At the bottom of a printing machine's vertical ram sits a plate that carries the pad's holder. It also gives the ram its upper stop and its home signal. Quantity: 40 a year.

Datum is the pad's axis, y to the back. The ram's foot is 39 wide and reaches from y = -13 to 7, with two M6 threads at x = ±10, y = -3. A rail stands on each side of the ram, out to x = ±34.5 and from y = -10.5 to 4.5; both rails end 5 above the foot. The holder hangs below, with M5 threads at x = ±31, y = -8; it is fitted to the plate first, and has openings under the ram's screws. A rubber buffer, 12 across with an M5 stud 7 long, stands on the plate's upper face at x = 0, y = -24.

At the right an inductive switch faces the axis at x = 48, y = -12. It must see metal 1 mm away as the plate comes up.

The pad pushes up with 1,390 N. Above 15 mm of thickness the raised pad comes too near the ink cup.

The push goes almost straight from holder to ram, so the plate is squeezed more than bent. What sizes it is the hardware. A 12 mm plate gives the buffer's 7 mm stud a full M5 thread. It also lets the two M6 heads sink 6.5 from below, with 5.5 of metal left under them, and stays inside the 15 allowed.

The width comes from the switch. Its face is at 48, so the plate's edge lies at 47 and is itself the target; no flag has to be added or set. I make it 94 wide, the same to both sides.

In depth it runs from -34, which leaves 4 in front of the buffer, to 12, just behind the ram's foot. Two 5.5 holes take the holder's screws from above, before the plate goes on the ram. Their heads come under the ends of the rails, where there is 5 of height. An M5 cap head is 5 high and could hold the plate off the ram, so these two must be button heads: 2.75 high, they leave 2.25.

It is a small plate with every hole made from below, so I mill it from 6061.

The model, in build123d:

```python
"""Pad plate."""

from build123d import *

RIGHT, BACK, UP = Vector(1, 0, 0), Vector(0, 1, 0), Vector(0, 0, 1)
DOWN = -UP
SIDES = (-1, 1)
CLEAR = {3: 3.4, 4: 4.5, 5: 5.5, 6: 6.6, 8: 9, 10: 11}
SINK = {3: 6.5, 4: 8.5, 5: 9.5, 6: 11, 8: 14.5}
SWITCH_GAP = 1
HEAD_W = 120
HEAD_T = 12
CHEEK_FRONT = -24
CHEEK_X = HEAD_W / 2 - HEAD_T
RAM_Y = -3
PAD_PLATE_T = 12
PAD_PLATE_BOLT = 10
PAD_CLAMP_SCREWS = [(a * 31, -8) for a in SIDES]


def pose(point, way=UP, across=None):
    """The place at a point whose z looks along way, and whose x lies along across."""
    way = Vector(way)
    return Plane(Vector(point), across or (BACK if abs(way.X) > 0.9 else RIGHT), way).location


def drill(points, way, d, depth):
    """Holes in the face that looks along way."""
    with Locations(*(pose(p, way) for p in points)):
        Cylinder(d / 2, depth, align=(Align.CENTER, Align.CENTER, Align.MAX), mode=Mode.SUBTRACT)


def counterbore(points, way, m, through, sink=None):
    drill(points, way, CLEAR[m], through)
    drill(points, way, SINK[m], sink or m + 0.5)


def about(middle, size):
    return middle - size / 2, middle + size / 2


def outline(points, plane=Plane.XY):
    """A sketch through corners (u, v), or (u, v, radius) where they are rounded."""
    with BuildSketch() as sketch:
        corners = [p[:2] for p in points]
        area = sum(a[0] * b[1] - a[1] * b[0] for a, b in zip(corners, corners[1:] + corners[:1]))
        Polygon(*(corners if area > 0 else corners[::-1]), align=None)
        for p in points:
            if len(p) > 2:
                fillet(sketch.vertices().sort_by_distance((p[0], p[1], 0))[0], p[2])
    return plane * sketch.sketch


def prism(points, axis, start, end, mode=Mode.ADD):
    """An outline drawn along X (points are y, z), Y (x, z) or Z (x, y)."""
    plane, way = {"X": (Plane.YZ.offset(start), RIGHT), "Y": (Plane.XZ.offset(-start), BACK), "Z": (Plane.XY.offset(start), UP)}[axis]
    extrude(outline(points, plane), end - start, dir=way, mode=mode)


def rectangle(u, v, radius=0):
    return [(a, b, radius) if radius else (a, b) for a, b in ((u[0], v[0]), (u[1], v[0]), (u[1], v[1]), (u[0], v[1]))]


with BuildPart() as plate:
    prism(rectangle(about(0, 2 * (CHEEK_X - SWITCH_GAP)), (-34, 12), 3), "Z", 0, PAD_PLATE_T)
    counterbore([(a * PAD_PLATE_BOLT, RAM_Y, 0) for a in SIDES], DOWN, 6, PAD_PLATE_T)
    drill([(x, y, 0) for x, y in PAD_CLAMP_SCREWS], DOWN, CLEAR[5], PAD_PLATE_T)
    drill([(0, CHEEK_FRONT, 0)], DOWN, 5, PAD_PLATE_T)

result = plate.part
```
